A 3 mm plywood rib in a drone's wing is riddled with holes where the rotor boom hangs. Reinforce its inboard face. Datum: y aft from the boom pylon's middle, z up from the chord plane.

Through the rib pass:
- joiner sockets, 22 mm at y -70, z 18 and 14 mm at y 30, z 14
- a 14 mm spar tube at y -11, z 21, slanting 24 degrees aft
- four boom bars, 7 wide and 4 high, at y ±88 and ±106, undersides at z 15
- motor leads, through a 27 x 9 window at y -37, z 21; they must not touch cut metal

The skins' insides lie at z 3 and 37 at y -112, z 1 and 41 at y -70, and z 5 and 34 at y 112.

The main socket pushes with up to 240 N, each bar with 60 N. 60 a year.

The holes leave narrow bridges of wood, so the reinforcement should tie all the tubes and bars to one another. I choose 1.5 mm 6061-T6, laser cut and anodised, bonded to the rib.

It spans y -112 to 112, just past the outer bars, and fills the height between the skins. That leaves about 6 mm of metal under the main socket and 12 mm above.

The socket holes are 22.1 and 14.1 mm, and the bar slots 7.2 x 4.2 mm, close enough for glue to fill. The slanting tube needs an oblong hole, 16.2 mm long and 14.15 high.

The lead window is 29 x 11 mm, 1 mm larger all round than the rib's, so the leads rest on wood. A window between y 44 and 76 saves weight and keeps 8 mm above and below.

The part in build123d (millimetres):

```python
"""Inner doubler. The finished plate lies flat: its x is the brief's y (aft), its y is the brief's z (up), and z = 0 is the middle of its thickness."""

import math
from functools import cache
from build123d import *

DIHEDRAL = 4
ROOT_X, ROOT_NOSE, TAIL_Y = 172, -292, 218
TIP_X, TIP_NOSE, TIP_TAIL = 958, 152, 378
ROOT_ABOVE, ROOT_BELOW = 33, 19
UP, DOWN = 1, -1
FOIL = {UP: (0.55, 0.32), DOWN: (0.5, 0.3)}  # bluntness of the nose, and place of the crest along the chord
KEEL_FOIL = {UP: (0.6, 0.42), DOWN: (0.52, 0.4)}  # the same on the centre line
BODY_ROWS = [(-568, 89, 74), (-544, 86, 76), (-480, 73, 69), (-386, 56, 50), (-332, 43, 31), (-308, 35, 21), (ROOT_NOSE, ROOT_ABOVE, ROOT_BELOW), (-276, 31, 17)]
FAIRING = {UP: (-28, 33, 39), DOWN: (55, 17, 34)}  # the pusher's fairing: y at which its straight spine leaves the hull, height at the tail, half width at half height
FAIRING_FULLNESS = 5  # a broad crown, and flanks that sweep out into the wing
BODY_WALL, WING_WALL = 0.9, 1  # a wing's skin is three-ply with the face grain along the spar: it grows in the sun as its frame does
BOND = 0.15
PARTING = 0.08
PLAY = 0.2
PYLON_ROWS = (88, 106)
PLY = 3
JOINERS = {"main": (-70, 18, 22, 20, 17), "rear": (30, 14, 14, 12, 10)}  # y, z, socket outside, joiner outside and bore
BOOM_RIBS_X = (396.5, 435.5)
SPAR_ENDS_Y = (-9, 240)
SPAR_NOTCH = 9
FORK_NOTCH = 5
FORK_RIB_X = 530
SPAR_TUBE, SPAR_TUBE_START, DOUBLER_T, DOUBLER_ENDS = (14, 12, 230), -9, 1.5, (-112, 112)
NUT_BAR_W = 7
NUT_BAR_T = 4
NUT_BAR_Z = 15
WING_CABLE_Y = -37
CABLE_WINDOW = (27, 9, 21)
SLOPE = math.tan(math.radians(DIHEDRAL))


def mix(a, b, f):
    return a + (b - a) * f


def bulge(s, blunt, crest):
    """One side of a wing section at chord fraction s: 0 at both edges and 1 at the crest."""
    return (s / crest) ** blunt * ((1 - s) / (1 - crest)) ** (blunt * (1 - crest) / crest)


def hull(x, s, side):
    """y of the body's skin at span x and chord fraction s, and its distance from the chord plane without the fairing."""
    row, t = divmod(abs(x) * 6 / ROOT_X, 1)
    near = [BODY_ROWS[min(abs(int(row) + k), len(BODY_ROWS) - 1)] for k in (-1, 0, 1, 2)]
    weights = ((1 - t) ** 3, 3 * t ** 3 - 6 * t * t + 4, -3 * t ** 3 + 3 * t * t + 3 * t + 1, t ** 3)  # cubic B-spline
    nose, above, below = (sum(w * r[k] for w, r in zip(weights, near)) / 6 for k in range(3))
    inboard = math.cos(math.pi / 2 * min(abs(x) / ROOT_X, 1)) ** 2
    return mix(nose, TAIL_Y, s), (above if side == UP else below) * bulge(s, *(mix(a, b, inboard) for a, b in zip(FOIL[side], KEEL_FOIL[side])))


NOSE_Y = hull(0, 0, UP)[0]


def keel(y, side):
    """That distance on the centre line."""
    return hull(0, min((y - NOSE_Y) / (TAIL_Y - NOSE_Y), 1), side)[1]


def body(x, s, side):
    """y and z of the body's skin. The fairing fills the hull up to a spine that runs straight on to the tail."""
    (y, high), (start, tail, half) = hull(x, s, side), FAIRING[side]
    if y > start:
        spine = mix(keel(start, side), tail, (y - start) / (TAIL_Y - start))
        high += (spine - keel(y, side)) / (1 + abs(x / half) ** FAIRING_FULLNESS)
    return y, side * (high + (BODY_WALL + BOND) * s)


def wing(x, s, side):
    """The same for the port wing."""
    f = (x - ROOT_X) / (TIP_X - ROOT_X)
    nose, tail = mix(ROOT_NOSE, TIP_NOSE, f), mix(TAIL_Y, TIP_TAIL, f)
    high = (ROOT_ABOVE if side == UP else ROOT_BELOW) * (tail - nose) / (TAIL_Y - ROOT_NOSE)
    return mix(nose, tail, s), (x - ROOT_X) * SLOPE + side * (high * bulge(s, *FOIL[side]) + (WING_WALL + PARTING + 0.02) * s)


def inset(form, x, s, side, depth):
    """y and z of the surface that lies depth under the skin, in the plane of x."""
    u, near, step = x, min(max(s, 0.0002), 0.998), 0.0001
    for _ in range(3):
        ys, zs = ((b - a) / (2 * step) for a, b in zip(form(u, near - step, side), form(u, near + step, side)))
        yx, zx = ((b - a) / (2 * step) for a, b in zip(form(u - step, near, side), form(u + step, near, side)))
        normal = (yx * zs - zx * ys, -zs, ys)
        nx, ny, nz = (side * depth * n / math.hypot(*normal) for n in normal)
        y, z = form(u, s, side)
        u = x + nx
    return y - ny, z - nz


def level(form, x, y, side, depth=0.0):
    """The height of that surface over a point of the plan."""
    nose, tail = form(x, 0, side)[0], form(x, 1, side)[0]
    s, found = 0, nose + depth
    for _ in range(6):
        s = min(max(s + (y - found) / (tail - nose), 0), 1)
        found, z = inset(form, x, s, side, depth)
    return z


CHORD_STEPS = [(1 - math.cos(math.pi * k / 30)) / 2 for k in range(31)]


def closed(a, b):
    return Wire([a, Edge.make_line(a @ 1, b @ 1), b, Edge.make_line(b @ 0, a @ 0)])


BARS_Y = [end * y for end in (-1, 1) for y in PYLON_ROWS]


def profile(form, origin, way, start, end, thick=PLY, bond=BOND):
    """The outline of an upright plate that fills the shell along a line of the plan; its x runs from origin along way."""
    depth = (BODY_WALL if form is body else WING_WALL) + bond
    (ox, oy), (dx, dy) = origin, way
    steps = [mix(start, end, mix(k / 30, s, 0.6)) for k, s in enumerate(CHORD_STEPS)]
    lines = [[(u, side * min(side * level(form, ox + u * dx + t * dy, oy + u * dy - t * dx, side, depth) for t in (-thick / 2, thick / 2))) for u in steps] for side in (UP, DOWN)]
    return Face(closed(*(Edge.make_spline([Vector(p) for p in line]) for line in lines)))


def plate(sketch, thick=PLY):
    with BuildPart() as piece:
        extrude(Pos(0, 0, -thick / 2) * sketch, amount=thick, dir=(0, 0, 1))
    return piece.part


def opening(left, right, low, high, radius=0):
    """A window or slot, as a sketch to take out of the one at hand, or to add to it."""
    middle, size = Pos((left + right) / 2, (low + high) / 2), (abs(right - left), abs(high - low))
    with BuildSketch(mode=Mode.PRIVATE) as window:
        RectangleRounded(*size, radius) if radius else Rectangle(*size)
    return middle * window.sketch


def socket_holes():
    with BuildSketch(mode=Mode.PRIVATE) as holes:
        for y, z, d, *_ in JOINERS.values():
            with Locations((y, z)):
                Circle(d / 2 + 0.05)
    return holes.sketch


def lightening(outline, spans, web=7):
    """Windows that leave a web above and below."""
    windows = []
    for a, b in spans:
        cuts = [outline.intersect(Edge.make_line((u, -200), (u, 200))).edges()[0].bounding_box() for u in (a, b)]
        low, high = max(c.min.Y for c in cuts) + web, min(c.max.Y for c in cuts) - web
        windows.append(opening(a, b, low, high, min(8, (high - low) / 2 - 0.5)))
    return windows


def mortise(y, z, wide, high):
    return opening(y - wide / 2, y + wide / 2, z - (high + PLAY) / 2, z + (high + PLAY) / 2)


def midway(x, y):
    """Half way between the wing's skins."""
    return (level(wing, x, y, UP) + level(wing, x, y, DOWN)) / 2


SPAR_START = Vector(BOOM_RIBS_X[0] + PLY / 2, SPAR_ENDS_Y[0])
SPAR_WAY = (Vector(TIP_X - PLY, SPAR_ENDS_Y[1]) - SPAR_START).normalized()
DOUBLERS_X = [x + side * (PLY + DOUBLER_T) / 2 for x, side in zip(BOOM_RIBS_X, (-1, 1))]


def spar_middle(u):
    """Half way between the skins, so far along the spar."""
    x, y, _ = SPAR_START + SPAR_WAY * u
    return Vector(u, midway(x, y))


TUBE_WAY = (spar_middle(SPAR_TUBE_START + SPAR_TUBE[2]) - spar_middle(SPAR_TUBE_START)).normalized()
TUBE_IN_SPAR = Pos(spar_middle(SPAR_TUBE_START)) * Rot(0, 0, math.degrees(math.asin(TUBE_WAY.Y)))


def spar_crossing(x):
    """How far along the spar, at which y, and at which height the slots of a rib and the spar meet."""
    u = (x - SPAR_START.X) / SPAR_WAY.X
    y = SPAR_START.Y + u * SPAR_WAY.Y
    return u, y, level(wing, x, y, UP) - (FORK_NOTCH if x == FORK_RIB_X else SPAR_NOTCH)


def tube_crossing(x, thick):
    """y, z, width and height of the hole for the slanting spar tube."""
    u, y, _ = spar_crossing(x)
    z = TUBE_IN_SPAR.position.Y + (u - SPAR_TUBE_START) * TUBE_WAY.Y / TUBE_WAY.X
    return y, z, (SPAR_TUBE[0] + thick * SPAR_WAY.Y) / SPAR_WAY.X + PLAY, SPAR_TUBE[0] + 0.1 * thick


def tube_holes(x, thick, cable_ease=None):
    """For both sockets, the spar tube and the nut bars, and the window for the motor leads."""
    y, z, wide, high = tube_crossing(x, thick)
    with BuildSketch(mode=Mode.PRIVATE) as holes:
        add([socket_holes(), *(mortise(row, NUT_BAR_Z + NUT_BAR_T / 2, NUT_BAR_W + PLAY, NUT_BAR_T) for row in BARS_Y)])
        with Locations((y, z)):
            SlotOverall(wide, high)
        if cable_ease is not None:
            with Locations((WING_CABLE_Y, CABLE_WINDOW[2])):
                RectangleRounded(*(s + 2 * cable_ease for s in CABLE_WINDOW[:2]), 3 + cable_ease)
    return holes.sketch


def doubler(x, windows, cable_ease=None):
    """Ties sockets, spar tube and nut bars together, where their holes leave little of a boom rib."""
    outline = profile(wing, (x, 0), (0, 1), *DOUBLER_ENDS, DOUBLER_T)
    with BuildSketch() as sheet:
        add(outline)
        add([tube_holes(x, DOUBLER_T, cable_ease), *lightening(outline, windows, 8)], mode=Mode.SUBTRACT)
    return plate(sheet.sketch, DOUBLER_T)


@cache
def make_inner_doubler():  # its window is the wider one, so that the leads touch only wood
    return doubler(DOUBLERS_X[0], [(44, 76)], 1)


result = make_inner_doubler()
```
